- The thumb of a prosthetic hand swings on this part, which surrounds the motor that bends the thumb.
- Datum: the swing axis at the middle of the swing fork, z toward the wrist.
- Thumb carrier: a 12.18 mm spigot from z = −28.5 to −20.7. Its shoulder has two opposite notches, 4 mm wide, with flanks that run straight for 2 mm and a round floor 4 mm deep. A 2.05 mm blind hole lies in the spigot at −26.3, midway between them.
- Motor: 12 mm across, from −20.5 to 3.5; it must not be pinched.
- Two plain bushes, bore about 14.07 mm, at −22.9 to −17.9 and −13.4 to −8.4. The front one's flange faces the thumb at −23.9.
- Fork: 9.8 mm wide, bore 14.02 mm, with two M3 set screws at z = ±2.2, 35° round from the notches. Their 2 mm points stand 0.75 mm inward.
- Room round the carrier's shoulder: 19.8 mm.
- Loads: 2.2 N m about the axis; an estimated 715 N on the front bush.
- It must come off for motor changes. 100 a year.

Between a 12 mm motor and 14 mm bearings only a thin tube fits: bore 12.2 mm, outside 14 mm, wall 0.9 mm. Stainless 303 carries the load in that wall and runs well in plain bushes. With 715 N on the front bush and 9.5 mm between the bushes' centres, the tube bends with at most 6.8 N m, about 60 MPa.

Torque goes through shapes, not friction. Two dogs, 3.95 mm wide and 2 mm long, enter the carrier's notches: 2.2 N m puts 168 N on each, or 93 MPa. At the other end the fork's screw points enter two 2.05 mm holes, at about 110 MPa. At 0.75 mm the points end within the wall. But short dog points on bought M3 screws may be up to 1.00 mm long, and such a point would stand 0.1 mm into the bore, which is all the room round the motor. So each point is measured, and ground back to 0.85 mm at most, before it is fitted.

The wall is too thin for a thread, so a collar, 17.4 mm across and 4.5 mm long, takes the one M3 set screw that keeps the barrel on the carrier. It also runs against the front bush's flange with 0.1 mm of play. With that screw out, the barrel draws off.

The part in build123d (millimetres):

```python
"""Thumb barrel."""

import math
from collections import namedtuple
from functools import cache
from build123d import *

FAR = 60  # a cut that runs right through
THUMB_TRAVEL = 60
THUMB_X = 24
SWING_OPEN, SWING_TRAVEL = 20, 70  # degrees about the swing axis: the open thumb's place, from the hand's thumb side toward the palm, and its swing from there
BEND_ARM = 14
SWING_X = 68.4
BEND_STROKE = 2 * BEND_ARM * math.tan(math.radians(THUMB_TRAVEL / 2))
Frame = namedtuple("Frame", "front floor back stroke foot screws dowels")
BEND_FRAME = Frame(-26.5, -4.3, -7.3, BEND_STROKE, None, None, None)
BARREL_D = 14
BARREL_BORE = 12.2
COLLAR_X = 0.5
COLLAR_D = 17.4
COLLAR_L = 4.5
DOG_W = 4
DOG_L = 2
DOG_PLAY = 0.05
FORK_W = 9.8
SET_SCREW = 3
SET_SCREW_Z = (-2.2, 2.2)
SET_POINT_HOLE = 2.05
THUMB_PIVOT = Vector(BEND_FRAME.back - BEND_STROKE / 2, BEND_ARM)  # in the carrier
CARRIER_X = THUMB_X - THUMB_PIVOT.X
BARREL_SPAN = (CARRIER_X + COLLAR_X - SWING_X, FORK_W / 2)  # from the middle of the swing fork
DOG_ANGLE = 90 - SWING_OPEN - SWING_TRAVEL / 2  # from the fork's set screws
LOW = (Align.CENTER, Align.CENTER, Align.MIN)


def rod(axis, at, d, span, mode=Mode.ADD):
    """A cylinder along "x", "y" or "z" between two values; at gives the other two coordinates."""
    origin = list(at)[:2]
    origin.insert("xyz".index(axis), min(span))
    with Locations(Plane(origin, z_dir=[float(axis == name) for name in "xyz"])):
        Cylinder(d / 2, abs(span[1] - span[0]), align=LOW, mode=mode)


def drill(axis, at, d, span=(-FAR, FAR)):
    rod(axis, at, d, span, Mode.SUBTRACT)


def polygon(points, mode=Mode.ADD):
    """A polygon through points in either sense."""
    points = [Vector(p) for p in points]
    area = sum(a.X * b.Y - a.Y * b.X for a, b in zip(points, points[1:] + points[:1]))
    Polygon(*(points if area > 0 else points[::-1]), align=None, mode=mode)


def layer(sketch, span, mode=Mode.ADD, both_sides=False):
    """Extrudes a sketch between two z, and with both_sides between their negatives too."""
    for low, high in (span, (-span[1], -span[0]))[: 1 + both_sides]:
        extrude(sketch.moved(Pos(0, 0, low)), high - low, dir=(0, 0, 1), mode=mode)


def turned(profile, axis=Axis.X, mode=Mode.ADD):
    """Revolves a profile of (length, radius) about X or Z."""
    with BuildSketch(Plane.XY if axis == Axis.X else Plane.ZX) as section:
        polygon(profile)
    revolve(section.sketch, axis, mode=mode)


def collar_screw_seat():
    """On the barrel's collar, between the dogs, its z pointing outward."""
    return Pos(0, 0, BARREL_SPAN[0] + COLLAR_L / 2) * Rot(0, 0, DOG_ANGLE + 90) * Pos(COLLAR_D / 2, 0, 0) * Rot(0, 90, 0)


@cache
def make_thumb_barrel():
    """The carrier's journal, round the bend motor. It draws off once the set screw in its collar is out."""
    (start, end), r, bore, collar = BARREL_SPAN, BARREL_D / 2, BARREL_BORE / 2, COLLAR_D / 2
    with BuildPart() as barrel:
        turned([(start - DOG_L, bore), (start - DOG_L, r), (start, r), (start, collar), (start + COLLAR_L, collar), (start + COLLAR_L, r), (end - 0.3, r), (end, r - 0.3), (end, bore)], Axis.Z)
        with BuildSketch() as beside_dogs:
            Circle(BARREL_D)
            Rectangle(FAR, DOG_W - DOG_PLAY, rotation=DOG_ANGLE, mode=Mode.SUBTRACT)
        layer(beside_dogs.sketch, (start - DOG_L, start), Mode.SUBTRACT)
        with Locations(collar_screw_seat()):
            Cylinder(SET_SCREW / 2, collar, mode=Mode.SUBTRACT)
        for z in SET_SCREW_Z:
            drill("x", (0, z), SET_POINT_HOLE, (0, FAR))
    return barrel.part


result = make_thumb_barrel()
```
